This is the front cover of a guide robot's waist, 150 a year, touched and wiped daily but carrying no load. Measured from the floor and the neck's axis, its styled outside has a half width and front reach of 161 and 167 mm at height 400, 151 and 168 at 470, 158 and 174 at 580, and 181 and 182 at 725. It meets a ring's top at 400, a back cover in the plane of the axis, and a chest cover across a 7 mm seam centred at 737, stepping down to 661 within 76 of the middle. An 8 mm light strip shines through it, up at x = ±72 from its rounded ends at 409 and across at 450 with 10 mm bends. Inner ribs have 4 mm pegs on the centre line at 490 and 630; outer trim has them there at 520 and 600, and on each side at 430 and 700, 14 and 16 ahead of the axis.

A large, smooth, unloaded cover at 150 a year suits vacuum forming: ABS over one raised tool, then painted. The 3 mm wall is what remains after forming. So deep a tool has about twice the area of the clamped sheet, so the sheet starts at about 6 mm. The tool leaves toward the back, so the sides carry 2 degrees of draft.

Forming gives no exact edges, so these are cut afterwards. The lower edge stands 0.5 mm above the ring and the rear edges 0.4 mm short of the axis plane. The stepped top is routed 3.5 mm below the seam's centre line, at 733.5 and 657.5 mm, with rounded corners that a cutter can follow.

The light's slot is 8.5 mm wide and ends about 8 mm above the lower edge, so the area inside it stays part of the shell. Eight 4.4 mm holes, drilled in a jig, take the pegs. They place ribs and trim for bonding, so the shell needs no moulded bosses and shows no screws.

The model, in build123d:

```python
"""Waist shell."""

import math
from bisect import bisect
from functools import cache
from build123d import *

WALL = 3  # formed shells
SHELL_DRAFT = 2  # the torso leaves its forming tools
RING_Z = (382, 400)
TORSO = [  # z, half width, front, back, fullness, height and reach of the shoulder pod
    (370, 172, 168, 178, 2.3, 0, 40), (400, 161, 167, 164, 2.3, 0, 40), (430, 155, 167, 151, 2.3, 0, 40),
    (470, 151, 168, 138, 2.3, 0, 40), (520, 152, 171, 131, 2.25, 0, 40), (580, 158, 174, 130, 2.2, 0, 40),
    (660, 170, 178, 136, 2.15, 0, 40), (725, 181, 182, 141, 2.15, 0, 44), (790, 191, 186, 146, 2.2, 12, 66),
    (860, 197, 187, 152, 2.3, 18, 84), (940, 199, 182, 158, 2.35, 21, 98), (1020, 197, 171, 162, 2.4, 21, 104),
    (1100, 189, 153, 162, 2.4, 20, 104), (1150, 177, 141, 160, 2.25, 18, 94), (1175, 164, 129, 156, 2.15, 15, 82),
    (1195, 146, 92, 151, 2.2, 3, 70), (1215, 120, 58, 143, 2.3, 0, 70), (1232, 102, 42, 130, 2.4, 0, 70),
    (1255, 80, 32, 108, 2.4, 0, 70)]
UPPER_BACK = [(300, 0), (1100, 0), (1175, 0.3), (1210, 0.6), (1232, 0.3), (1255, 0.2)]  # z, and how much fuller the back is than the front
PEDESTAL = [  # z, half width, front: the swell that carries the screen
    (700, 130, 100), (770, 152, 140), (815, 166, 176), (850, 172, 203), (880, 174, 217), (910, 175, 213), (950, 175, 201),
    (1000, 174, 186), (1050, 168, 169), (1090, 150, 153), (1125, 118, 132), (1170, 80, 80), (1215, 50, 30)]
PEDESTAL_FULL, PEDESTAL_BLEND = 7, 40
SPLIT = 0.4  # half of the gap between front and back shells
SEAM_WIDE = 7
SEAM_Z = 737
TONGUE_Z = 661
TONGUE_HALF = 76
TONGUE_CORNER = 20
ARCH_HALF = 78
ARCH_Z = 456
ARCH_BAND = 12
ARCH_FLEX, ARCH_FLEX_BEND = 8, 10  # the light strip, behind an arched lens glued on outside: its section, and its radius at the corners
HEAD_AT, HEAD_HALF, HEAD_FRONT, HEAD_BACK, HEAD_BELOW, HEAD_ABOVE = (-25, 1364), 136, 121, 149, 126, 121
HEAD_FULL = 2.25
PEG_HOLE = 4.4
WAIST_RIB_Z = (490, 630)
HATCH_HALF = 92


def tan(angle):
    return math.tan(math.radians(angle))


def polar(radius, angle):
    return radius * math.cos(math.radians(angle)), radius * math.sin(math.radians(angle))


def block(x=(-500, 500), y=(-500, 500), z=(-100, 1600)):
    return Solid.make_box(x[1] - x[0], y[1] - y[0], z[1] - z[0], Plane((x[0], y[0], z[0])))


def rod(diameter, at, along, length):
    return Solid.make_cylinder(diameter / 2, length, Plane(at, z_dir=along))


def blend(rows, z):
    """The sizes at height z, on curves that pass through the rows and never overshoot them."""
    def rate(i, c):
        i = min(max(i, 0), len(rows) - 2)
        return (rows[i + 1][c] - rows[i][c]) / (rows[i + 1][0] - rows[i][0])

    def slope(i, c):
        p, q = rate(i - 1, c), rate(i, c)
        return 2 * p * q / (p + q) if p * q > 0 else 0

    k = min(max(bisect([r[0] for r in rows], z) - 1, 0), len(rows) - 2)
    h = rows[k + 1][0] - rows[k][0]
    t = (z - rows[k][0]) / h
    return [(1 + 2 * t) * (1 - t) ** 2 * rows[k][c] + t * (1 - t) ** 2 * h * slope(k, c)
            + t * t * (3 - 2 * t) * rows[k + 1][c] + t * t * (t - 1) * h * slope(k + 1, c) for c in range(1, len(rows[0]))]


def oval(angle, half, front, back, full):
    """A point of a section. Fullness 2 is an ellipse, 6 is nearly square."""
    c, s = polar(1, angle)
    r = (abs(c) ** full + abs(s) ** full) ** (-1 / full)
    return half * r * c, (front if s < 0 else back) * r * s


def torso(angle, z):
    half, front, back, full, pod, reach = blend(TORSO, z)
    x, y = oval(angle, half, front, back, full + blend(UPPER_BACK, z)[0] * (0 < angle % 360 < 180))
    if y < 0 and PEDESTAL[0][0] < z < PEDESTAL[-1][0]:
        wide, deep = blend(PEDESTAL, z)
        reached = (abs(x / wide) ** PEDESTAL_FULL + abs(y / deep) ** PEDESTAL_FULL) ** (-1 / PEDESTAL_FULL)
        swell = (1 + reached ** PEDESTAL_BLEND) ** (1 / PEDESTAL_BLEND)
        x, y = x * swell, y * swell
    rise = pod * (1 - min(abs(y) / reach, 1) ** 5) ** 2
    return x + math.copysign(rise, x) - x / half * abs(y) * tan(SHELL_DRAFT), y


def head(angle, x):
    """The head's sections lie across X, from ear to ear."""
    size = (1 - abs(x / HEAD_HALF) ** HEAD_FULL) ** (1 / HEAD_FULL)
    y, z = oval(angle, 1, HEAD_BELOW, HEAD_ABOVE, HEAD_FULL)
    return HEAD_AT[0] + size * y * (HEAD_FRONT if y < 0 else HEAD_BACK), HEAD_AT[1] + size * z


def offset_point(form, angle, z, out):
    """The point at height z that lies so far outside the form, measured square to its surface."""
    level = z
    for _ in range(4):
        (x, y), (xa, ya), (xz, yz) = form(angle, level), form(angle + 0.01, level), form(angle, level + 0.01)
        nx, ny, nz = (ya - y) * 0.01, (x - xa) * 0.01, (xa - x) * (yz - y) - (ya - y) * (xz - x)
        k = out / math.hypot(nx, ny, nz)
        level = z - nz * k
    return x + nx * k, y + ny * k, z


def levels(form, z0, z1, step):
    """Heights at even steps along the form's side: a loft through uneven sections bulges."""
    fine = [z0 + (z1 - z0) * k / 200 for k in range(201)]
    run = [0]
    for a, b in zip(fine, fine[1:]):
        run.append(run[-1] + math.dist((*form(0, a), a), (*form(0, b), b)))
    count = max(round(run[-1] / step), 4)
    spots = [(bisect(run, s := run[-1] * k / count) - 1, s) for k in range(1, count)]
    return [z0, *(fine[i] + (fine[i + 1] - fine[i]) * (s - run[i]) / (run[i + 1] - run[i]) for i, s in spots), z1]


@cache
def skin(form, angles, span, out=0, inner=None):
    """The form lofted between two angles and two heights, grown by out: solid, or a layer that reaches in to inner."""
    turn, rise = (3, 10) if form is torso else (5, 14)
    whole, count = angles[1] - angles[0] == 360, max(round((angles[1] - angles[0]) / turn), 6)
    turns = [angles[0] + (angles[1] - angles[0]) * k / count for k in range(count + (not whole))]
    sections = []
    for z in levels(form, *span, rise):
        a, *b = [Edge.make_spline([offset_point(form, t, z, d) for t in turns], periodic=whole, parameters=list(range(count + 1)))
                 for d in (out, inner) if d is not None]
        ends = [Edge.make_line(a @ 1, b[0] @ 1), b[0], Edge.make_line(b[0] @ 0, a @ 0)] if b else [] if whole else [Edge.make_line(a @ 1, a @ 0)]
        sections.append((Plane.YZ if form is head else Plane.XY) * Wire([a, *ends]))
    return Solid.make_loft(sections)


FRONT = (180.02, 359.98)


def above_seam(grow):
    """What lies above the stepped seam's middle line, seen from the front."""
    with BuildSketch(Plane.XZ) as s:
        x, side, low = TONGUE_HALF + grow, SEAM_Z - grow, TONGUE_Z - grow
        Polygon((-260, side), (-x, side), (-x, low), (x, low), (x, side), (260, side), (260, 900), (-260, 900), align=None)
        fillet(s.vertices().group_by(Axis.Y)[0], TONGUE_CORNER + grow)
        fillet(s.vertices().filter_by(lambda v: abs(abs(v.X) - x) < 0.01 and abs(v.Y - side) < 0.01), TONGUE_CORNER - grow)
    return s.sketch


def arch_slot(grow=0):
    """The way through the waist shell for the arch's light"""
    x, z, foot = ARCH_HALF - ARCH_BAND / 2, ARCH_Z - ARCH_BAND / 2, RING_Z[1] + 9 + ARCH_FLEX / 2
    with BuildLine() as middle:
        FilletPolyline((-x, foot), (-x, z), (x, z), (x, foot), radius=ARCH_FLEX_BEND)
    return Plane.XZ * Face(middle.wire().offset_2d(ARCH_FLEX / 2 + grow))


def on_torso(x, z, back=False):
    """The point of the torso's outside, front or back, at x and z."""
    low, high = (0, 180) if back else (360, 180)
    for _ in range(30):
        middle = (low + high) / 2
        low, high = (middle, high) if torso(middle, z)[0] > x else (low, middle)
    return Vector(x, torso(low, z)[1], z)


def on_side(y, z):
    """The point of the torso's left side at y and z."""
    low, high = 270, 360
    for _ in range(30):
        middle = (low + high) / 2
        low, high = (middle, high) if torso(middle, z)[1] < y else (low, middle)
    return Vector(torso(low, z)[0], y, z)


def peg_spots(piece, z=None):
    """Where a rib at height z, or a piece of trim, is pegged into its shell, as (point outside, direction out)"""
    front = {"waist rib": [(0, z)], "chest rib": [(-35, z), (35, z)], "centre strip": [(0, 520), (0, 600)],
             "label": [(-35, 770), (35, 770)], "chest strip": [(-30, 1150), (30, 1150)]}
    side = {"inset": [(-14, 430), (-16, 700)], "oval": [(-38, 900), (-50, 1100)]}
    if piece in side:
        return [(on_side(*at), Vector(1, 0, 0)) for at in side[piece]]
    if piece in front:
        return [(on_torso(*at), Vector(0, -1, 0)) for at in front[piece]]
    return [(on_torso(x, z, back=True), Vector(0, 1, 0)) for x in (-HATCH_HALF - 7, HATCH_HALF + 7)]


def peg_holes(*pieces, rib, heights):
    spots = [*(spot for piece in pieces for spot in peg_spots(piece)), *(spot for z in heights for spot in peg_spots(rib, z))]
    spots += [(Vector(-at.X, at.Y, at.Z), -way) for at, way in spots if way.X]
    return [(PEG_HOLE, at + way * 6, -way) for at, way in spots]


def waist_holes():
    return peg_holes("centre strip", "inset", rib="waist rib", heights=WAIST_RIB_Z)


with BuildPart() as p:
    add(skin(torso, FRONT, (RING_Z[1] - 10, SEAM_Z + 10), 0, -WALL))
    add(block(y=(-300, -SPLIT), z=(RING_Z[1] + 0.5, 900)), mode=Mode.INTERSECT)
    extrude(above_seam(SEAM_WIDE / 2), amount=300, mode=Mode.SUBTRACT)
    extrude(arch_slot(0.25), amount=300, dir=(0, -1, 0), mode=Mode.SUBTRACT)
    add([rod(d, at, way, 20) for d, at, way in waist_holes()], mode=Mode.SUBTRACT)

result = p.part
```
